50,000 a year are needed of a small window that lets daylight onto the light cell of a curtain robot and closes the opening in its face.

Its seat is a round black frame. Heights count from the circuit board:

- Front opening 4.8 across, from 7.3 to 8.4.
- Behind it a bore of 6.8, open to the rear; the window goes in from there.
- The light cell's top is at 5.6 and must not be touched.
- The window must not stand proud of the frame.
- It must stay in when a fingertip presses on it.
- Indoors, in sunlight through glass.

A clear, tough piece a few millimetres across suits moulded polycarbonate from a polished tool.

It is a stepped disc. The front plug is 4.6 mm across and ends at 8.3, 0.1 below the frame's edge, so the frame takes the scratches. The rim behind it is 6.65 across and 1.1 thick; it seats on the step at 7.3. The gaps of 0.1 and 0.075 mm per side hold the adhesive, which takes a fingertip's push.

The underside is at 6.2, which leaves 0.6 mm above the cell. The rim's rear edge is bevelled. One side of the rim has a flat 0.5 mm deep; the gate sits there, so its vestige can't foul the bore.

The model, in build123d:

```python
"""Sensor window."""

import math
from build123d import *

FRONT = 21.2
DRAFT = 0.6
SEAT_GAP = 0.1  # the bond line per side at the front plug; the rim has three quarters of it
FAR = 36  # well outside the part; the cut for the flat runs out to here
GATE_ROOM = 0.5
BOARD_T, BOARD_BACK = 1.6, -11.4
BOARD_FRONT = BOARD_BACK - BOARD_T
PLANES = {"x": (Plane.YZ, 1), "y": (Plane.XZ, -1), "z": (Plane.XY, 1)}


def rect(u, v, radius=0):
    with BuildSketch() as sketch:
        with Locations((sum(u) / 2, sum(v) / 2)):
            Rectangle(abs(u[1] - u[0]), abs(v[1] - v[0]))
        if radius:
            fillet(sketch.vertices(), radius)
    return sketch.sketch


def outline(*corners):
    """A polygon; a corner's third number is its radius."""
    points = [c[:2] for c in corners]
    if sum(a[0] * b[1] - a[1] * b[0] for a, b in zip(points, points[1:] + points[:1])) < 0:
        points.reverse()
    with BuildSketch() as sketch:
        Polygon(*points, align=None)
        for u, v, *radius in corners:
            if radius:
                fillet(sketch.vertices().sort_by_distance((u, v, 0))[0], radius[0])
    return sketch.sketch


def prism(axis, root, tip, sketch, draft=DRAFT, true_at="tip"):
    """The sketch, extruded along the axis from root to tip. It narrows toward the tip, and has its size at the end named."""
    plane, way = PLANES[axis]
    length, face = abs(tip - root), sketch.faces()[0]
    if draft and true_at == "tip":
        face = Face(face.outer_wire().offset_2d(length * math.tan(math.radians(draft)), kind=Kind.INTERSECTION))
    with BuildPart() as part:
        extrude(face if face.normal_at().Z > 0 else -face, length, taper=draft)
    solid = part.part if (tip - root) * way > 0 else part.part.mirror(Plane.XY)
    return solid.moved(plane.offset(root * way).location)


def turned(*corners):
    """An outline of (radius, z), revolved about z."""
    with BuildPart() as part:
        revolve(Plane.XZ * outline(*corners), Axis.Z)
    return part.part


FACE = FRONT + BOARD_FRONT
WINDOW_D, WINDOW_FLANGE_D = 4.8, 6.8

r, flange = WINDOW_D / 2 - SEAT_GAP, (WINDOW_FLANGE_D - 1.5 * SEAT_GAP) / 2
with BuildPart() as window:
    add(turned((0, FACE + 0.1), (r, FACE + 0.1), (r, FACE - 0.9), (flange, FACE - 0.9), (flange, FACE - 1.8), (flange - 0.2, FACE - 2), (0, FACE - 2)))
    add(prism("z", 0, FACE, rect((flange - GATE_ROOM, FAR), (-FAR, FAR)), 0), mode=Mode.SUBTRACT)  # a flat for the gate

result = window.part
```
